A wafer's rim enters a slot in a sensor tower, where a 27 mm beam shines down past it on to a line CCD. This part lines the slot, keeps room light off the CCD and dirt out of the tower.

Datum: the optical axis, at the slot's lower edge. The slot is 20.5 mm high and runs on through the tower's side walls, to 13.5 mm behind the axis. The wafer lies 3.5 mm up. Its rim may stand 12 mm behind the axis; at 12.5 mm a stop signal comes, and the slide runs on by an estimated 2.6 mm.

The sensor frame carries the part. Its upright face is 22.5 mm behind the axis, with M3 threads 19 mm to either side, 13.5 mm up; its arms lie 1.5 mm below and 22 mm above the datum. The tower's inner faces are 29.3 mm in front and 64.8 mm to either side. They may be 1.7 mm out of place and must never touch.

A filter glass, 58 x 46 x 1 mm, is glued to the floor from 26.5 mm in front to 19.5 mm behind. 300 yearly.

The liner belongs to the sensor, not to the tower around it. It hangs on the frame by two screws and stays 2 mm from the tower's front and sides, more than the 1.7 mm by which these can be out.

It is a channel of 1 mm sheet, 20.5 mm high inside, so 0.5 mm stays free at each of the frame's arms. The back's inner face is 21.5 mm behind the axis. From the stop signal at 12.5 mm that leaves 9 mm, and the slide needs about 2.6.

The sides of the channel are nearly 50 mm deep and only 20.5 mm apart, so it is formed over a mandrel. I take 5052-H32 because it bends to a 1 mm radius, where 6061-T6 tends to crack. Black anodising swallows stray light.

Both light slits are 28 mm long, for the 27 mm beam. The upper is 6 mm wide. The lower is only 2 mm, to screen the CCD from the room, and the glass laps it by at least 5.5 mm, enough for a closed bead of glue.

CAD program (OpenSCAD, mm):

```openscad
// Throat liner. A black channel that lines the throat. It hangs on the sensor frame, clear of the tower. Origin on its floor, on the optical axis.

$fn = 96;
eps = 0.01;

SIDES = [1, -1];

CLEAR_M3 = 3.4;
SKIN = 1.2;
CHUCK_Y = -64.5;
TOWER_W = 132;
TOWER_Y = 5;
THROAT_Z = [198.5, 219];
LINER_T = 1;
LINER_BACK = 57;  // deeper than the cut in the side walls, which a round wafer never nears: the slide's stopping room behind the rim
LINER_GAP = 2;  // to the tower's front and sides; the screwed joints and bends between the two add up to 1.7 at worst
WAFER_D = 200;
SENSOR_Y = CHUCK_Y + WAFER_D / 2;
SLIT_W = 6;
SLIT_L = 28;
BAFFLE_W = 2;
LINER_SCREWS = [for (s = SIDES) [s * 19, 212]];

TOWER_IN = TOWER_W / 2 - SKIN;

width = 2 * (TOWER_IN - LINER_GAP);
height = THROAT_Z[1] - THROAT_Z[0];
mouth = TOWER_Y + SKIN + LINER_GAP - SENSOR_Y;
back = LINER_BACK + LINER_T / 2 - SENSOR_Y;  // middle of the back wall
low = -LINER_T / 2;
high = height + LINER_T / 2;

module rounded(size, r) {
    offset(r = r) offset(delta = -r) square(size);
}

// The room inside the channel, in y, z. It runs out past the mouth.
module cavity() {
    front = mouth - 4 * LINER_T;
    translate([front, 0])
        rounded([back - LINER_T / 2 - front, height], LINER_T);
}

// The folded sheet; every bend has an inside radius of LINER_T.
module sheet() {
    rotate([90, 0, 90])
        linear_extrude(width + 2, center = true)
            difference() {
                offset(r = LINER_T) cavity();
                cavity();
            }
}

// The outline from above, with round corners at the mouth. It ends behind the back wall.
module outline() {
    translate([-width / 2, mouth, -LINER_T - eps])
        linear_extrude(height + 2 * LINER_T + 2 * eps)
            rounded([width, back + LINER_T - mouth + 2 * SKIN], SKIN);
}

module slit(w, z) {
    translate([-w / 2, -SLIT_L / 2, z - LINER_T / 2 - eps])
        linear_extrude(LINER_T + 2 * eps)
            rounded([w, SLIT_L], LINER_T / 2);
}

difference() {
    intersection() {
        sheet();
        outline();
    }

    // light slits; the narrow one in the floor screens the CCD from the room
    slit(BAFFLE_W, low);
    slit(SLIT_W, high);

    for (p = LINER_SCREWS)
        translate([p[0], back - LINER_T, p[1] - THROAT_Z[0]])
            rotate([-90, 0, 0])
                cylinder(d = CLEAR_M3, h = 2 * LINER_T);
}
```
